We need the hinge pin for the sprung wheel arms of an indoor robot: two per robot, 400 a year.

Measure along the pin from the outer face of the bracket's outboard cheek. The cheeks are 3 mm thick with 10 mm reamed holes, and their outer faces are at 0 and 76.6. Between them the arm turns on two plain bushes of 10.06 mm bore, at 3.3 to 10.3 and 66.3 to 73.3. The arm swings 14° in all, thousands of times.

At full motor torque the outboard bush loads the pin with up to 900 N across its axis. The pin goes in from outboard and must come out that way with the wheel fitted. The tyre passes 33 from the pin's axis, a plate lies 22 below it, and an upright post stands 18 from it on the side away from the tyre. It must not work its way out.

A plain headed pin, turned from 303 stainless bar, does this without plating that would wear in the bushes. The shank is 9.96 mm, which slides through the reamed holes and leaves 0.1 mm in the bushes.

The load acts about 5.3 mm from the middle of the cheek: 900 × 5.3 = 4,800 N mm, or 49 MPa in bending. A solid 10 mm pin carries that easily.

The head is 15 mm across and 3 mm thick, well inside the room between post, tyre and plate. At the far end a groove 8 mm in diameter and 1.05 mm wide takes a DIN 6799 clip. It starts 77.1 mm from the head, so the pin has 0.5 mm of end play and never squeezes the bracket. The ends are chamfered 0.5 mm to lead it in.

The part in build123d (millimetres):

```python
"""Pivot pin. The head's underside, which meets the outboard cheek's outer face, is z = 0; the shank runs toward -z."""

from build123d import *

SWING_X = (130, 198)
BRACKET_T, BUSH_FLANGE, SWING_PLAY = 3, 1, 0.3


def chamfered(profile, c=0.5):
    """A turned piece's half section (r, z), anticlockwise, with its outer corners broken; a third number gives a corner its own chamfer."""
    out = []
    for k, point in enumerate(profile):
        before, p, after = (Vector(q[:2]) for q in (profile[k - 1], point, profile[(k + 1) % len(profile)]))
        a, b, size = (p - before).normalized(), (after - p).normalized(), point[2] if len(point) > 2 else c
        broken = p.X > 0 and size and a.cross(b).Z > 0.99
        out += [(round(q.X, 4), round(q.Y, 4)) for q in ((p - a * size, p + b * size) if broken else (p,))]
    return out


def turned(profile):
    return Solid.revolve(Face(Wire.make_polygon([(r, 0, z) for r, z in profile])), 360, Axis.Z)


BRACKET_HALF = (SWING_X[1] - SWING_X[0]) / 2 + BUSH_FLANGE + SWING_PLAY + BRACKET_T
PIN_GRIP = 2 * BRACKET_HALF + 0.5
PIN_GROOVE = (-PIN_GRIP - 1.05, -PIN_GRIP)  # DIN 6799, 8
PIVOT_PIN = chamfered([(0, -PIN_GRIP - 4), (4.98, -PIN_GRIP - 4), (4.98, PIN_GROOVE[0], 0), (4, PIN_GROOVE[0]), (4, -PIN_GRIP), (4.98, -PIN_GRIP, 0), (4.98, 0),
                       (7.5, 0), (7.5, 3), (0, 3)])

with BuildPart() as pin:
    add(turned(PIVOT_PIN))

result = pin.part
```
